A robot's end stop is a steel dog that slides in a track in an iron block. A pin passing overhead strikes the dog's peg. Two identical parts, one each side of the peg, must keep the dog down.

Datum: the track's centre, on the block's top face; x along the track.

- The dog's foot is 44 mm long and 40 wide, its top just under the datum face. Its peg rises through the middle, 24 mm wide.
- End walls stand at x = ±104 mm.
- Each part has four M8 threads, 17 mm deep, at x = ±45 and ±80, 28 mm from the centre line.
- The pin's end sweeps 20 mm above the datum face. A turning skirt allows 42 mm from the centre line.
- A blow of 80 kN high on the peg tips the dog, which lifts each part with about 23 kN near its inner edge, some 44 mm from an end wall.
- 600 a year, indoors.

The dog can only be held by the ledges of its foot, so each rail reaches over one. Its inner edge lies 12.6 mm from the centre line: that clears the peg by 0.6 mm and covers 7.4 mm of the foot.

The lift acts about 12 mm inside the screws, a moment of 23 kN x 12 mm = 0.28 kN m. Over some 60 mm of rail, less two countersunk holes, that makes about 190 MPa, inside S355's limit. The rail levers on the block's edge, 10 mm outside the screws, so they must hold 23 kN x 22 / 10 = 51 kN, of which the nearest takes some 29 kN. A countersunk M8 of class 12.9 breaks at about 36 kN, one of class 8.8 at only 23 kN, so the screws must be class 12.9. Thicker plate would crowd the pin: 16 mm leaves 4 mm under it, and for the same reason the screws are countersunk flush.

The rail is 207 mm long, with 0.5 mm at each end wall, and 26 mm wide. It is a plain bar shape, so it is laser-cut from plate, then drilled and countersunk in a jig. Its holes are symmetrical end to end, so the same piece serves both sides. They lie 15.4 mm from the inner edge and 10.6 mm from the outer, and the wider side must face the peg: a rail turned round would also screw on, but would cover only 2.6 mm of the foot and reach 43.4 mm from the centre line, past the skirt's 42 mm.

The part in CadQuery (millimetres):

```python
"""Stop rail."""

import cadquery as cq

CLEAR = {4: 4.5, 5: 5.5, 6: 6.6, 8: 9, 10: 11, 12: 13.5, 16: 17.5, 20: 22, 24: 26}
SINK = {6: 13.5, 8: 18}  # ISO 10642

STOP_FOOT = (124, 76)
RAIL_T = 16
DOG = (44, 40, 30)
DOG_PEG = (24, 42)
DOG_TRAVEL = 82
TRACK_L = DOG[0] + 2 * DOG_TRAVEL
RAIL_HOLES = [(side * x, 28) for side in (-1, 1) for x in (45, 80)]


def stop_rail_blank():
    half = TRACK_L / 2 - 0.5
    y0, y1 = DOG_PEG[0] / 2 + 0.6, STOP_FOOT[1] / 2 + 0.6
    return (
        cq.Workplane("XY", origin=(0, y0, 0))
        .box(2 * half, y1 - y0, RAIL_T, centered=(True, False, False))
        .edges("|Z")
        .fillet(2)
    )


rail = (
    stop_rail_blank()
    .faces(">Z")
    .workplane(origin=(0, 0, RAIL_T))
    .pushPoints(RAIL_HOLES)
    .cskHole(CLEAR[8], SINK[8], 90)
)

result = rail
```
